This bracket holds a rear thruster of an underwater robot above a track motor's pod. There is one on each side, 80 a year, and one pattern should serve both. The datum is midway between its two fixings, which lie on level faces at x = ±54 mm and take M5 screws from below only.

The pod is 70 mm in diameter and runs along y, with its axis 18.4 mm up. On its fore (+x) side, level with the axis, a screw head stands 2.15 mm proud, at y = 11.5 on the left side and -11.5 on the right. The thruster's foot lies at 79 mm, with two M5 threads at (26.2, 3.7) and (9.8, -7.7) on the left side, mirrored in y on the right. It pushes with 60 N at 143 mm, 35° off the x axis.

On the left side a finished 7 mm supply lead, plugs already on, crosses the bracket along x at y = 6, 61 mm up. It has to go in from the +y side. It sits in a 12.4 mm boot and a grommet of the same size, and a clamp on the aft (-x) face needs two M5 threads at y = ±9, 44 mm up. All of it works in salt water.

The pod forces an arch, so the bracket is a hat section of 3 mm 5052, laser-cut, bent and anodised. Its legs stand 76 mm apart and leave 3 mm each side of the pod, but only 0.85 mm between the fore leg and the pod's screw head. The feet take clinch nuts, since the screws come from below.

The lead's plugs won't go through a 12.4 mm hole. Each leg therefore has a keyhole: the round seat, and an 8 mm throat open to the edge, through which the bare 7 mm lead slips in sideways. The aft leg also has two holes for the clamp's clinch nuts. Both thruster patterns are cut in the top, four holes in all, so one part fits either side.

The throat leaves 17.8 mm of each 36 mm leg. Fore and aft the thrust is 49 N, 24.5 N a leg. Even with the feet taken as hinges, that gives 24.5 × 61 / (17.8 × 3² / 6) = 56 MPa, against a yield near 190.

CAD program (FreeCAD, mm):

```python
"""Thruster bridge. Straddles a track pod; cut for either side, with a keyhole for the supply lead in both legs, and holes for the clamp's clinch nuts in the aft one."""

import math
import FreeCAD as App
import Part
from FreeCAD import Vector

AFT = Vector(-1, 0, 0)
SIDES = (-1, 1)  # right, left
CLEAR = {3: 3.4, 4: 4.5, 5: 5.5, 6: 6.6, 8: 9}
AXLE_X = 225
CHASSIS_Z = 40
CHASSIS_T = 5
FLOOR = CHASSIS_Z + CHASSIS_T
STERN_X = -279
BRIDGE_Y = 168
FOOT = 64
FOOT_PITCH = 20
TOE = 35
REAR_THRUSTER = (-207, 166, 188)
SHEET = 3
BRACKET_W = 40
FOOT_TOE = 10
BRIDGE_HALF = 38
BRIDGE_HOLE = -AXLE_X - STERN_X
BOOT_Y = 6
BOOT_Z = 106
BOOT_D = 12.4
THROAT = 8
CLAMP_MOUNTS = [(a * 9 - BOOT_Y, -17) for a in SIDES]


def rounded(*points):
    """A flat outline (x, z) with square corners; a third number rounds that corner."""
    corners = [Vector(p[0], 0, p[1]) for p in points]
    bends = []
    for k, p in enumerate(points):
        c = corners[k]
        r = p[2] if len(p) > 2 else 0
        before = (corners[k - 1] - c).normalize()
        after = (corners[(k + 1) % len(corners)] - c).normalize()
        middle = c + (before + after) * (r * (1 - math.sqrt(0.5)))
        bends.append((r, c + before * r, middle, c + after * r))
    edges = []
    for k, (r, start, middle, end) in enumerate(bends):
        if r:
            edges.append(Part.Arc(start, middle, end).toShape())
        edges.append(Part.LineSegment(end, bends[(k + 1) % len(bends)][1]).toShape())
    return Part.Face(Part.Wire(edges))


def rod(d, z0, z1, at=((0, 0),)):
    return [Part.makeCylinder(d / 2, z1 - z0, Vector(x, y, z0)) for x, y in at]


BRIDGE_FEET = [(a * BRIDGE_HOLE, 0) for a in SIDES]
FOOT_HOLES = [a * FOOT_PITCH / 2 for a in SIDES]


def hat_section(half, height, hole, t=SHEET, r=SHEET):
    """The section in XZ of a hat of sheet. Bends have the inner radius r."""
    toe = hole + FOOT_TOE
    near = [(-toe, 0), (-half, 0, r + t), (-half, height - t, r), (half, height - t, r), (half, 0, r + t), (toe, 0)]
    far = [(-toe, t), (-half - t, t, r), (-half - t, height, r + t), (half + t, height, r + t), (half + t, t, r), (toe, t)]
    return rounded(*near, *reversed(far))


def make_hat(half, height, hole, feet):
    """A hat section with a clinch nut's hole in each foot."""
    width = BRACKET_W - 4
    section = hat_section(half, height, hole).translated(Vector(0, -width / 2, 0))
    hat = section.extrude(Vector(0, width, 0))
    toe = hole + FOOT_TOE
    ends = [e for e in hat.Edges
            if abs(abs(e.CenterOfMass.x) - toe) < 0.01 and abs(e.BoundBox.ZLength - SHEET) < 0.01]
    hat = hat.makeFillet(4, ends)
    return hat.cut(rod(6.4, 0, SHEET, feet))


BRIDGE_H = REAR_THRUSTER[2] - FOOT - FLOOR
BRIDGE_HOLES = [(REAR_THRUSTER[0] + AXLE_X + z * math.cos(math.radians(TOE)),
                 s * (REAR_THRUSTER[1] - BRIDGE_Y + z * math.sin(math.radians(TOE))))
                for s in SIDES for z in FOOT_HOLES]

part = make_hat(BRIDGE_HALF, BRIDGE_H, BRIDGE_HOLE, BRIDGE_FEET)
part = part.cut(rod(CLEAR[5], BRIDGE_H - SHEET, BRIDGE_H, BRIDGE_HOLES))

boot = Vector(-BRIDGE_HOLE, BOOT_Y, BOOT_Z - FLOOR)
mouth = math.sqrt((BOOT_D / 2) ** 2 - (THROAT / 2) ** 2)
top, bottom = boot + Vector(0, mouth, THROAT / 2), boot + Vector(0, mouth, -THROAT / 2)
top_end, bottom_end = boot + Vector(0, BRACKET_W, THROAT / 2), boot + Vector(0, BRACKET_W, -THROAT / 2)
keyhole = Part.Wire([
    Part.Arc(top, boot + Vector(0, -BOOT_D / 2, 0), bottom).toShape(),
    Part.LineSegment(bottom, bottom_end).toShape(),
    Part.LineSegment(bottom_end, top_end).toShape(),
    Part.LineSegment(top_end, top).toShape(),
])
part = part.cut(Part.Face(keyhole).extrude(Vector(2 * BRIDGE_HOLE, 0, 0)))

part = part.cut([Part.makeCylinder(6.4 / 2, SHEET, Vector(-BRIDGE_HALF, BOOT_Y + y, BOOT_Z - FLOOR + z), AFT)
                 for y, z in CLAMP_MOUNTS])

result = part
Part.show(result)
```
